- Closes either end of the aluminium body of an outdoor tracked mover, against rain. 2,000 a year.
- Datum: ground for heights, centre line for widths.
- Body end: a box 114 wide from 38.5 to 168 high, with wings out to 95 each side between 150.5 and 178. An open channel 84 wide runs on top; rain must drain from it.
- Pilot holes for 4.2 tapping screws at 53.5 each side, 160 high, and 51 each side, 44.5 high.
- A rubber gasket, 1.5 thick, is to be squeezed to 1.2. It also covers two open slots in the body's end, 14.5 high, centred 70 high.
- One end carries an M12 button, 23 deep with its tags, and a 5 mm lamp; the other an M12 charging socket. Films cover both panels.
- A 2.4 GHz antenna, 6 x 20, sits inside at one end.
- Room: 57 each side below 145 high, and 50 out from the body.

Both ends need the same seal and nearly the same holes, so one moulding serves both. The rear film covers the lamp hole that isn't used there. ASA stands sun and rain, and lets the radio through.

Walls are 2.5 with 1.5 degrees of draft. At the gasket the cap is 113.4 wide below the wings, 0.3 less on each side than the room there. At the full 114, a moulding slightly over size wouldn't slide in. The panel stands about 28 out from the gasket, so the button's tags end inside the cap and clear of the body. It leans back 13 degrees. Its 12.2 and 5.1 holes are drilled after moulding, since they lie at an angle to the mould's pull.

Four feet, 1.2 high round the screws, stop the gasket's squeeze at the right thickness. Ribs 1.5 wide press it down round the slots' ends. A boss at the top houses the antenna. The rail across the channel has five drain slots of 12 x 3.5. They are centred 169.5 high, so their floors, at 167.75, lie 0.25 below the channel's at 168 and the rain runs out. With the slots 2 higher, it would stay 1.75 deep.

CAD program (CadQuery, mm):

```python
"""End cap: x across from the centre line, y the height above the ground, z outward from the gasket."""

import math
import cadquery as cq

CLEAR = {3: 3.4, 4: 4.5, 5: 5.5, 6: 6.6, 8: 9, 10: 10.5}  # screw holes
AXLE_Z = 70
BODY_X = 57
RAIL_Z = 178
WALL = 3
RAIL_X = 52
WING_X, WING_Z, WING_TIP, WING_MID = 95, 150.5, 4, (76, 169.5)
SLOT_H = 14.5
SLOT_DEEP = 14.5
SLOT_WALL = 2.5
PORTS = ((53.5, 160), (51, 44.5))  # the caps' screws
PORT_BOSS = 7.5
GASKET_FITTED = 1.2
CAP_FOOT = 7
SEAL_RIB = 1.5
CAP_WALL, CAP_DRAFT = 2.5, 1.5
CAP_PROUD, CAP_BLEND, WING_STEP = 1.2, 1.6, 0.5
CAP_X = BODY_X - 0.3  # half the width below the wings, with play to slide in
CAP_LOW, SHELF_Z, BROW_Z = 38, 165, 103
CAP_FACE = ((179, 13), (105, 37), (38, 16))  # height and depth of the cheeks' arc
WING_FACE, WING_SWEEP = (60, 150, 28.5), (0.5, 0.52)  # a point of the wing's facet; its fall outward and upward
RECESS_X, BELLY_RISE, BELLY_LINES = 41.5, 5, (86, 69, 52)
PANEL_Z, PANEL_DEPTH, PANEL_LEAN = 135, 28.5, 13
BOSS_R, BOSS_DEPTH, BOSS_TOP = 14.5, 30.5, 163
SCALLOP_X, SCALLOP_Z, SCALLOP_R, SCALLOP_FLOOR = 60, 126, 9, 7
CAP_SEAT, CAP_WELL, CAP_CORNER = 3, 12.5, 5.5
CAP_RAIL_T, CAP_RAIL_Z, DRAINS, DRAIN_W, DRAIN_H, DRAIN_PITCH, DRAIN_Z = 4.2, 177.5, 5, 12, 3.5, 16.5, 169.5  # the drains' floors lie below the channel's, which is 168 high
CONTROL_X, CONTROL_DOWN, CONTROL_HOLE, LAMP_HOLE = 23, 12, 12.2, 5.1


def wing_arc():
    return cq.Edge.makeThreePointArc(
        cq.Vector(WING_X, WING_Z + WING_TIP, 0), cq.Vector(*WING_MID, 0), cq.Vector(RAIL_X, RAIL_Z, 0)
    )


CAP_SCREWS = [(side * x, z) for x, z in PORTS for side in (1, -1)]
PANEL = cq.Plane(
    origin=(0, PANEL_Z, PANEL_DEPTH),
    xDir=(1, 0, 0),
    normal=(0, math.sin(math.radians(PANEL_LEAN)), math.cos(math.radians(PANEL_LEAN))),
)
CONTROL_AT, LAMP_AT = (CONTROL_X, -CONTROL_DOWN), (-CONTROL_X, -CONTROL_DOWN)


def above(plane, offset=0):
    """A block that fills the space on the outer side of a plane."""
    return cq.Workplane(plane).workplane(offset=offset).rect(600, 600).extrude(200)


def flared(x, y, width, height, deep, draft):
    """A sharp-cornered block on z = 0 that widens outward, drawn from its wide end."""
    grow = 2 * deep * math.tan(math.radians(draft))
    wide_end = cq.Plane(origin=(x, y, deep), xDir=(1, 0, 0), normal=(0, 0, -1))
    return cq.Workplane(wide_end).rect(width + grow, height + grow).extrude(deep, taper=draft)


def rounded(points, width, height, radius):
    """Rectangles with rounded corners, centred on the points."""
    return cq.Sketch().push(points).rect(width, height).reset().vertices().fillet(radius)


def cones(points, z, low_r, high_r, height):
    """Upright cones that stand at the height z."""
    cone = cq.Solid.makeCone(low_r, high_r, height)
    return cq.Workplane("XY", origin=(0, 0, z)).pushPoints(points).eachpoint(lambda loc: cone.moved(loc))


def cap_wing(inset=0):
    """The right wing of the cap, seen from the front."""
    arc, grow = wing_arc(), CAP_PROUD - inset
    centre = arc.arcCenter()
    wing = (
        cq.Sketch()
        .push([(centre.x, centre.y)])
        .circle(arc.radius() + grow)
        .push([((RECESS_X + inset + WING_X + grow) / 2, (WING_Z + RAIL_Z) / 2)])
        .rect(WING_X + grow - RECESS_X - inset, RAIL_Z - WING_Z + 2 * grow, mode="i")
        .reset()
    )
    if not inset:
        wing = wing.vertices(">X").fillet(2.2).reset()
    return wing


def cap_barrel(inset, rise=0):
    """The cap's curved face, a barrel about x; with a rise it is the belly."""
    arc = cq.Edge.makeThreePointArc(*[cq.Vector(0, h, d) for h, d in CAP_FACE])
    r, half = arc.radius() - inset, RECESS_X - inset if rise else WING_X + 5
    rim = r + 0.5 if rise else r
    profile = (
        cq.Workplane("XY", origin=arc.arcCenter().toTuple())
        .moveTo(-half, rim)
        .lineTo(-half, r / 2)
        .lineTo(half, r / 2)
        .lineTo(half, rim)
    )
    if rise:
        profile = profile.threePointArc((0, r + rise), (-half, rim))
    return profile.close().revolve(180, (0, 0, 0), (1, 0, 0))


def front_edges(body):
    return body.edges().filter(lambda e: e.BoundingBox().zmin > 0.1)


def cap_form(inset=0):
    """The cap as a solid; with an inset, the room inside it."""
    deep, lean = CAP_FACE[1][1] + BELLY_RISE + 2, math.tan(math.radians(CAP_DRAFT))
    facet = cq.Plane(origin=WING_FACE, normal=(*WING_SWEEP, 1))

    wing = (
        cq.Workplane("XY")
        .placeSketch(cap_wing(inset))
        .extrude(WING_FACE[2] + 2 - inset, taper=CAP_DRAFT)
        .cut(above(facet, -inset))
        .intersect(cap_barrel(inset - WING_STEP))
    )
    if not inset:
        wing = front_edges(wing).fillet(CAP_BLEND)

    belly = (
        cq.Workplane("XY")
        .center(0, (CAP_LOW + BROW_Z) / 2)
        .rect(2 * (RECESS_X - inset), BROW_Z - CAP_LOW - 2 * inset)
        .extrude(deep, taper=CAP_DRAFT)
        .intersect(cap_barrel(inset, BELLY_RISE))
    )
    if not inset:
        belly = front_edges(belly).filter(lambda e: abs(e.Center().x) < 1).fillet(CAP_BLEND)

    field = RAIL_Z - BROW_Z + 10
    recess = flared(  # the panel's sunken field
        0, BROW_Z - inset + field / 2, 2 * (RECESS_X + inset), field, deep, CAP_DRAFT
    ).intersect(above(PANEL, -inset))

    boss_r, boss_at = BOSS_R - inset, (0, BOSS_TOP - inset, BOSS_DEPTH - BOSS_R)
    boss = (  # over the antenna
        cq.Workplane("XZ", origin=boss_at)
        .moveTo(boss_r, 0)
        .threePointArc((0, boss_r), (-boss_r, 0))
        .close()
        .extrude(BOSS_TOP - BROW_Z - 10)
        .cut(above(cq.Plane(origin=boss_at, normal=(0, 1, lean))))
    )
    if inset:
        boss = boss.cut(above(cq.Plane(origin=(0, BOSS_TOP, BOSS_DEPTH - inset - 0.6))))

    form = (
        cq.Workplane("XY")
        .placeSketch(
            rounded(
                [(0, (CAP_LOW + SHELF_Z) / 2)], 2 * (CAP_X - inset), SHELF_Z - CAP_LOW - 2 * inset, 4.5 - inset
            )
        )
        .extrude(deep, taper=CAP_DRAFT)
        .intersect(cap_barrel(inset))
    )
    if not inset:
        form = front_edges(form).fillet(CAP_BLEND + 0.8)
    form = form.union(wing).union(wing.mirror("YZ")).cut(recess).union(belly).union(boss)

    scallops = cones(  # finger scallops
        [(side * SCALLOP_X, SCALLOP_Z) for side in (1, -1)],
        SCALLOP_FLOOR - inset,
        SCALLOP_R + inset,
        SCALLOP_R + inset + deep * lean,
        deep,
    )
    corners = (  # corners for the lower screws
        cq.Workplane("XY", origin=(0, 0, CAP_SEAT - inset - bool(inset)))
        .placeSketch(
            rounded(
                [(side * (PORTS[1][0] + CAP_CORNER), PORTS[1][1] - CAP_CORNER) for side in (1, -1)],
                4 * CAP_CORNER + 2 * inset,
                4 * CAP_CORNER + 2 * inset,
                CAP_CORNER + inset,
            )
        )
        .extrude(deep, taper=-CAP_DRAFT)
    )
    return form.cut(scallops).cut(corners)


def cap_room():
    """The inside of the cap, less the wells of the upper screws and the ribs that press on the gasket."""
    deep, draft = CAP_FACE[1][1] + BELLY_RISE, 0.6
    wells = cones(CAP_SCREWS[:2], 0, CAP_WELL / 2 + CAP_WALL - 0.5, CAP_WELL / 2 + CAP_WALL + 0.3, WING_FACE[2])
    slot = (
        cq.Workplane("XY")
        .center(BODY_X - (SLOT_WALL - SEAL_RIB) / 2, AXLE_Z)
        .rect(2 * SLOT_DEEP, SLOT_H + WALL - SEAL_RIB)
        .extrude(deep, taper=draft)
    )
    ribs = (
        # round the end of a T-slot
        flared(
            BODY_X - (SLOT_WALL + SEAL_RIB) / 2, AXLE_Z, 2 * SLOT_DEEP, SLOT_H + WALL + SEAL_RIB, deep, draft
        )
        .cut(slot)
        # from a well to the shelf
        .union(
            flared(PORTS[0][0] - PORT_BOSS, SHELF_Z - CAP_WALL + WALL / 2, PORT_BOSS + 1, WALL, deep, draft)
        )
        # and to the side wall
        .union(flared(CAP_X - CAP_WALL / 2, WING_Z + CAP_WALL, CAP_WALL + 1, 2 * CAP_WALL, deep, draft))
    )
    return cap_form(CAP_WALL).cut(wells).cut(ribs).cut(ribs.mirror("YZ"))


def cap_moulding():
    lines = (  # three raised lines over the belly
        cq.Workplane("XY")
        .pushPoints([(0, z) for z in BELLY_LINES])
        .box(2 * RECESS_X - 4, 1.2, 2 * CAP_FACE[1][1], centered=(True, True, False))
        .intersect(cap_barrel(-0.5, BELLY_RISE))
        .cut(cap_barrel(1, BELLY_RISE))
    )
    rail = (  # rail across the deck's channel
        cq.Workplane("XY")
        .center(0, (SHELF_Z - 1 + CAP_RAIL_Z) / 2)
        .rect(2 * RECESS_X + 2, CAP_RAIL_Z - SHELF_Z + 1)
        .extrude(CAP_RAIL_T, taper=CAP_DRAFT)
    )
    drains = (  # its drain slots
        cq.Workplane("XY")
        .placeSketch(
            rounded([((i - (DRAINS - 1) / 2) * DRAIN_PITCH, DRAIN_Z) for i in range(DRAINS)], DRAIN_W, DRAIN_H, 1)
        )
        .extrude(CAP_RAIL_T, taper=-CAP_DRAFT)
    )
    wells = cones(CAP_SCREWS[:2], CAP_SEAT, CAP_WELL / 2 - 0.5, CAP_WELL / 2 + 0.3, WING_FACE[2])
    # feet that stop the gasket's squeeze
    feet = cq.Workplane("XY").pushPoints(CAP_SCREWS).circle(CAP_FOOT / 2).extrude(-GASKET_FITTED)
    holes = cq.Workplane("XY").pushPoints(CAP_SCREWS).circle(CLEAR[4] / 2).extrude(CAP_SEAT + 0.5, both=True)
    return (
        cap_form()
        .union(lines)
        .union(rail)
        .cut(drains)
        .cut(cap_room())
        .cut(wells)
        .union(feet)
        .cut(holes)
    )


# button in front, charging socket behind
control = cq.Workplane(PANEL).pushPoints([CONTROL_AT]).circle(CONTROL_HOLE / 2).extrude(1.5 * CAP_WALL, both=True)
lamp = cq.Workplane(PANEL).pushPoints([LAMP_AT]).circle(LAMP_HOLE / 2).extrude(1.5 * CAP_WALL, both=True)

result = cap_moulding().cut(control).cut(lamp)
```
